- Holds a removable outrigger tube under the floor plate of a robot pedestal. Two stand in line on each of four tubes; one design for all. 1,200 a year.
- Datum: underside of the 40 mm steel floor plate. The tube is 100 × 100 × 5, its centre 53 below the datum.
- The tube slides in lengthwise with about 3 mm of play. In use it rests on a separate pad, 3 thick and 80 wide, lying in the inner stirrup of each pair.
- Worst load: the tube pushes down on that pad with 33 kN.
- The tube must be clamped sideways with a hand tool.
- The outer stirrup of each pair takes an index plunger at the tube's mid-height: thread M12 × 1.5, 24 long, with an 8 mm pin that reaches 8 further.
- The floor is 160 below the datum; keep 20 clear of it.
- Indoor venues, nightly handling.

The tube has to be caught from below and from both sides, so this is a U whose open ends are welded to the floor plate. It is laser-cut from 20 mm S235, which welds well and needs no bending.

The window is 103 wide and 106 high: the tube, 3 mm of side play, the 3 mm pad and 3 mm above. An M10 screw through one leg pushes the tube against the other. That second leg is 25 wide, enough for the plunger's 24 mm thread. Every stirrup gets both threads, so any of them fits either place.

The bottom bar is 25 deep. With half the load at each end of the pad, 40 from the middle, and the legs' centres about 63 out, it bends with 16.5 kN × 23 mm = 380 N m. Over 20 × 25² / 6 = 2,083 mm³ that is 182 MPa, below the 225 MPa at which S235 of this thickness yields. The U ends 131 below the plate, 29 above the floor.

The model, in build123d:

```python
"""Stirrup, drawn flat: y = 0 is the underside of the floor plate, y points up and z along the tube."""

import math
from functools import cache
from typing import NamedTuple
from build123d import *

INCH = 25.4
CAMERA_THREAD = INCH / 4  # 1/4-20 UNC
METRIC = {3: (0.5, 3.4, 6.5, 5.5, 2.5), 4: (0.7, 4.5, 8, 7, 3), 5: (0.8, 5.5, 10, 8.5, 4), 6: (1, 6.6, 11, 10, 5), 8: (1.25, 9, 15, 13, 6),
          10: (1.5, 11, 18, 16, 8), 12: (1.75, 13.5, 20, 18, 10), 16: (2, 18, 26, 24, 14), 20: (2.5, 22, 33, 30, 17), CAMERA_THREAD: (INCH / 20, 6.8, 11, 9.5, 4.8)}
TAP_DRILL = {3: 2.5, 4: 3.3, 5: 4.2, 6: 5, 8: 6.8, 10: 8.5, 12: 10.2, 16: 14, CAMERA_THREAD: 5.1}
DRILL_POINT = 140


def sin(angle):
    return math.sin(math.radians(angle))


def tan(angle):
    return math.tan(math.radians(angle))


def facing(way, level, at=(0, 0, 0)):
    """The plane that looks along way ("+X" to "-Z") at that coordinate. Its x is the piece's X (Y, if it looks along X)."""
    axis = "XYZ".index(way[1])
    origin = [level if k == axis else v for k, v in enumerate(at)]
    return Plane(origin, (0, 1, 0) if axis == 0 else (1, 0, 0), [int(way[0] + "1") * (k == axis) for k in range(3)])


class Holes(NamedTuple):
    """Like holes that enter at a plane and run against its normal."""
    plane: Plane
    spots: tuple
    d: float
    depth: float
    kind: str = "through"  # through, tapped, tapped through, reamed or twist-drilled (these end in the drill's point), or seat (milled, with a flat floor)
    sink: tuple = ()  # counterbore: diameter, depth
    over: float = 0  # how far metal may stand above the plane
    lead: float = 0
    fine: float = 0  # the pitch of a fine thread

    @property
    def pitch(self):
        return self.fine or METRIC[self.d][0]

    def drilled(self):
        """Diameter and depth of the drill that goes first."""
        if self.kind.startswith("tapped"):
            return self.d - self.fine if self.fine else TAP_DRILL[self.d], self.depth + (self.kind == "tapped") * math.ceil(2.5 * self.pitch)
        return (self.d - 0.2, self.depth + 1) if self.kind == "reamed" else (self.d, self.depth)

    def cutters(self):
        r = self.d / 2
        if self.sink:
            side = [(self.sink[0] / 2, self.over), (self.sink[0] / 2, -self.sink[1]), (r, -self.sink[1])]
        elif self.lead:
            side = [(r + self.lead, self.over), (r + self.lead, 0), (r, -self.lead)][not self.over:]
        else:
            side = [(r, self.over)]
        floor = [(0, -self.depth)]
        if self.kind in ("tapped", "reamed"):
            d, depth = self.drilled()
            floor = [(d / 2, -self.depth), (d / 2, -depth), (0, -depth - d / 2 / tan(DRILL_POINT / 2))]
        elif self.kind == "twist-drilled":
            floor = [(0, -self.depth - r / tan(118 / 2))]
        tool = Solid.revolve(half_section((0, self.over), *side, (r, -self.depth), *floor), 360, Axis.Z)
        return [tool.moved(self.plane.location * Pos(*spot)) for spot in self.spots]

    def threads(self):
        ends = [[tuple(self.plane.from_local_coords((*spot, z))) for z in (0, -self.depth)] for spot in self.spots]
        return [{"male": False, "d": self.d, "pitch": self.pitch, "from": a, "to": b} for a, b in ends]


class Screws(NamedTuple):
    """A pattern of screws; grip is what lies between their heads and the tapped face."""
    size: int
    length: float
    grip: float
    spots: tuple
    standard: str = "ISO4762"
    washer: tuple = ()  # a captive one: diameter, thickness

    @property
    def name(self):
        if self.size == CAMERA_THREAD:
            return f"socket cap screw 1/4-20 UNC x {self.length / INCH:g} in"
        if self.washer:
            return f"socket cap screw M{self.size} x {self.length}, 10.9, with captive hardened washer {self.washer[0]} x {self.washer[1]}"
        return f"{self.standard} M{self.size}x{self.length}"

    @property
    def shank(self):
        return self.length - (self.washer[1] if self.washer else 0)

    def tapped(self, plane, through=0):
        return Holes(plane, self.spots, self.size, through or math.ceil(self.shank - self.grip) + max(math.ceil(1.5 * METRIC[self.size][0]), 2), "tapped through" if through else "tapped")

    def clear(self, plane, thickness=0, over=0):
        """Clearance holes from the plane on the heads' side, counterbored if the piece is thicker than the grip."""
        sunk = max(thickness - self.grip, 0)
        sink = (self.washer[0] + 2 if self.washer else METRIC[self.size][2], sunk) if sunk or over else ()
        return Holes(plane, self.spots, METRIC[self.size][1], self.grip + sunk, "through", sink, over)

    def on(self, face):
        """The screws in their places; face is the location of the tapped face."""
        screw = make_screw(self.standard, self.size, self.shank, self.washer)
        return [screw.moved(face * Pos(*spot, self.grip)) for spot in self.spots]


def cut(*features):
    for feature in features:
        add(feature.cutters(), mode=Mode.SUBTRACT, clean=False)


def outline(*points):
    """A flat face from its corners (x, y); a third value chamfers the corner, or rounds it if it is negative."""
    turns = []
    for before, point, after in zip((points[-1], *points), points, (*points[1:], points[0])):
        at, size = Vector(*point[:2]), point[2] if len(point) > 2 else 0
        a, b = ((Vector(*p[:2]) - at).normalized() for p in (before, after))
        half = a.get_angle(b) / 2
        back = size if size >= 0 else -size / tan(half)
        middle = at + (a + b).normalized() * (-size / sin(half) + size) if size < 0 else None
        turns.append((at + a * back, middle, at + b * back))
    edges = []
    for (start, middle, end), following in zip(turns, (*turns[1:], turns[0])):
        if (end - start).length > 1e-6:
            edges.append(Edge.make_line(start, end) if middle is None else Edge.make_three_point_arc(start, middle, end))
        if (following[0] - end).length > 1e-6:
            edges.append(Edge.make_line(end, following[0]))
    face = Face(Wire(edges))
    return face if face.normal_at().Z > 0 else -face


def half_section(*points):
    """The section of a round piece from its corners (radius, z), to be revolved about Z."""
    return Plane.XZ * outline(*points)


@cache
def make_screw(standard, size, length, washer=()):
    pitch, _, _, head, socket = METRIC[size]
    r, tip = size / 2, min(0.12 * size, 0.6)
    top = size
    if standard == "ISO7380":
        head, top, socket = {3: 5.7, 4: 7.6, 5: 9.5, 6: 10.5, 8: 14}[size], 0.55 * size, 0.62 * size
        crown = [(head / 2, 0), (head / 2, 0.15 * top), (0.45 * head, 0.4 * top), (0.33 * head, 0.8 * top), (0.2 * head, top)]
    elif standard in ("ISO4026", "ISO4017"):
        crown, top, socket = [], 0, size / 2 if standard == "ISO4026" else 1.6 * size
    else:
        crown = [(head / 2, 0), (head / 2, 0.9 * top), (head / 2 - 0.1 * top, top)]
    if washer:
        crown, top = [(washer[0] / 2, 0), (washer[0] / 2, washer[1]), *((x, z + washer[1]) for x, z in crown)], top + washer[1]
    with BuildPart() as screw:
        revolve(half_section((0, -length), (r, -length, tip), (r, 0), *crown, (0, top)))
        with BuildSketch(Plane.XY.offset(top)):
            RegularPolygon(socket / 2, 6, major_radius=False)
        if standard == "ISO4017":
            extrude(amount=0.7 * size)
        else:
            extrude(amount=-0.55 * top if top else -0.39 * length, mode=Mode.SUBTRACT)
    return screw.part


OUTRIGGER_TUBE = (100, 5, 10)
STIRRUP_T = 20
STIRRUP_BAR = 25
STIRRUP_PLAY = 3


def plate(points, thickness, *features):
    with BuildPart() as sheet:
        extrude(outline(*points), thickness)
        cut(*features)
    return sheet.part


OUTRIGGER_W = OUTRIGGER_TUBE[0]
OUTRIGGER_Z = -STIRRUP_PLAY - OUTRIGGER_W / 2  # its middle, under the floor plate
PLUNGER_THREAD = (12, 1.5)
STIRRUP_HALF, STIRRUP_WINDOW = OUTRIGGER_W / 2 + STIRRUP_BAR, OUTRIGGER_W + 2 * STIRRUP_PLAY
STIRRUP_PLAN = ((STIRRUP_HALF, 0), (OUTRIGGER_W / 2 + STIRRUP_PLAY, 0), (OUTRIGGER_W / 2 + STIRRUP_PLAY, -STIRRUP_WINDOW, -6), (-OUTRIGGER_W / 2, -STIRRUP_WINDOW, -6),
                (-OUTRIGGER_W / 2, 0), (-STIRRUP_HALF, 0), (-STIRRUP_HALF, -STIRRUP_WINDOW - STIRRUP_BAR, -20), (STIRRUP_HALF, -STIRRUP_WINDOW - STIRRUP_BAR, -20))
STIRRUP_SCREW = Screws(10, 35, 35 - STIRRUP_BAR, ((OUTRIGGER_Z, STIRRUP_T / 2),))
STIRRUP_HOLE = STIRRUP_SCREW.tapped(facing("+X", STIRRUP_HALF), STIRRUP_BAR - STIRRUP_PLAY)
PLUNGER_HOLE = Holes(facing("-X", -STIRRUP_HALF, (0, OUTRIGGER_Z, STIRRUP_T / 2)), ((0, 0),), PLUNGER_THREAD[0], STIRRUP_BAR, "tapped through", fine=PLUNGER_THREAD[1])


@cache
def make_stirrup():
    return plate(STIRRUP_PLAN, STIRRUP_T, STIRRUP_HOLE, PLUNGER_HOLE)


result = make_stirrup()
```
